At the bottom of each of a robot's three belt lifts, a plain idler wheel turns the belt round. Its bracket stands on a flat base plate, and the idler's axis should be 19 mm above that plate, adjustable by at least 2.5 mm up and down to fit and tension a 600 mm toothed belt.

The idler runs on a shoulder screw with a 6 mm shoulder and an M4 thread 9 mm long, locked by a nut 3.2 mm thick. The shoulder seats on the bracket's front face, 4.7 mm behind the belt's middle. The belt pulls upward with up to 50 N. The base plate is drilled to suit and reached from below. Make three a year, set with ordinary hand tools.

I keep this to one flat piece of 4.76 mm aluminium, laser-cut, with two M3 threads in its foot. Screws from below then hold it without a bent flange.

An upright slot, 4.2 mm wide, lets the M4 thread move 3 mm either way from the 19 mm height. The belt has two runs, so that takes up nearly 6 mm of its length each way. The slot stays narrower than the 6 mm shoulder, which therefore seats on the face. Plate and nut together are 8 mm, inside the screw's 9 mm of thread.

The bracket is 22 mm wide and 29 mm high, with 8.9 mm of metal on each side of the slot. The belt's middle is 7.1 mm from the bracket's middle, so 50 N tips it with about 350 N mm. Each foot screw, 7 mm off centre, then sees some 100 N, and its thread is 8.5 mm deep.

The model, in CadQuery:

```python
"""Idler bracket. About the idler's axis, at half the plate's thickness; the slot tensions the belt.

Here y is up and z points toward the belt, so -y points down to the base plate.
"""

import cadquery as cq

SIDES = (1, -1)  # right and left of the slot
PLATE = 4.76
PITCH = {2: 0.4, 2.5: 0.45, 3: 0.5, 4: 0.7, 5: 0.8}
BASE_TOP = 8
IDLER_Z = 27
IDLER_SCREW = 7


def tap(d, depth, origin):
    """A blind thread up along y, with the tap drill's run-out and point above it."""
    core, floor = (d - PITCH[d]) / 2, depth + 3 * PITCH[d]
    return (
        cq.Workplane("XY", origin=origin)
        .polyline([(0, 0), (d / 2, 0), (d / 2, depth), (core, depth), (core, floor), (0, floor + 0.6 * core)])
        .close()
        .revolve(360, (0, 0, 0), (0, 1, 0))
    )


foot = BASE_TOP - IDLER_Z
bracket = (
    cq.Workplane("XY")
    .moveTo(0, (10 + foot) / 2)
    .rect(22, 10 - foot)
    .moveTo(0, 0)
    .slot2D(6 + 4.2, 4.2, 90)
    .extrude(PLATE / 2, both=True)
    .edges("|Z")
    .edges(">Y")
    .fillet(4)
)
for k in SIDES:
    bracket = bracket.cut(tap(3, 8.5, (k * IDLER_SCREW, foot, 0)))

result = bracket
```
